The two metal halves of an optical plug's shell must be joined electrically all along their seam, to keep radio noise in.

- Datum: x from the plug's tip, y from its middle, in mm.
- The groove in the upper half is 0.9 wide and open at the nose. On each side its middle line runs through (11.6, 8.0), (28.1, 8.0), (29.0, 7.1), (42.5, 7.1), (43.5, 7.9), (53.5, 7.9) and (55.1, 6.3), then straight across to the other side. Corners are rounded to 1.05 on the middle line.
- Closed height from groove floor to facing metal: 0.45, and 0.50 over a cable anchor in the middle of the crossing.
- Only two small screws at the rear and two hooks at the nose close the shell, so it must press softly.
- 0 to 85 °C, closed once.
- 200,000 a year.

Low closing force rules out a hard metal gasket, so I use silicone filled with conductive particles. It is one U-shaped strand, so the only ends are at the nose and there is a single piece to lay in.

The section is 0.6 mm square with corners rounded to 0.2 mm. Closed to 0.45 mm it is squeezed by 25%. Over the anchor, where the gap is 0.50 mm, it still has 17%. Squeezed, its 0.33 mm² of section spreads to about 0.72 mm, which stays inside the 0.9 mm groove, so the rubber never has to be forced out between the metal faces.

The strand is compression moulded to the groove's route. The mould parts on the middle of the section, and the even section cures evenly.

The model, in FreeCAD:

```python
"""Gasket."""

import math

import FreeCAD as App
import Part
from FreeCAD import Vector

ANCHOR_X = 53.5
FLANGE_X = 1.0
FLANGE_L = 1.2
GASKET_D = 0.6
GASKET_SEAT = 0.9
GASKET_PATH = [(11.6, 8.0), (28.1, 8.0), (29.0, 7.1), (42.5, 7.1), (43.5, 7.9), (53.5, 7.9), (ANCHOR_X + FLANGE_X + FLANGE_L / 2, 6.3)]


def both_sides(half):
    """The whole line, open at the nose, from its half on +y."""
    return [*((x, -y) for x, y in half), *reversed(half)]


def rounded_path(points, radius):
    """An open wire through the points, with an arc at every corner."""
    edges = []
    start = points[0]
    for before, corner, after in zip(points, points[1:], points[2:]):
        back = (before - corner).normalize()
        ahead = (after - corner).normalize()
        half_angle = back.getAngle(ahead) / 2
        setback = radius / math.tan(half_angle)
        inward = (back + ahead).normalize()
        arc_start = corner + back * setback
        arc_mid = corner + inward * (radius / math.sin(half_angle) - radius)
        arc_end = corner + ahead * setback
        edges.append(Part.LineSegment(start, arc_start).toShape())
        edges.append(Part.Arc(arc_start, arc_mid, arc_end).toShape())
        start = arc_end
    edges.append(Part.LineSegment(start, points[-1]).toShape())
    return Part.Wire(edges)


outline = both_sides(GASKET_PATH)
path = rounded_path([Vector(x, y, 0) for x, y in outline], GASKET_D + GASKET_SEAT / 2)

# square core, grown by the corner radius
x, y = outline[0]
c = GASKET_D / 2 - GASKET_D / 3
core = Part.makePolygon([Vector(x, y - c, -c), Vector(x, y + c, -c), Vector(x, y + c, c), Vector(x, y - c, c), Vector(x, y - c, -c)])
section = Part.Face(core).makeOffset2D(GASKET_D / 3).Faces[0].OuterWire

gasket = path.makePipeShell([section], True, False).removeSplitter()

result = gasket
Part.show(result)
```
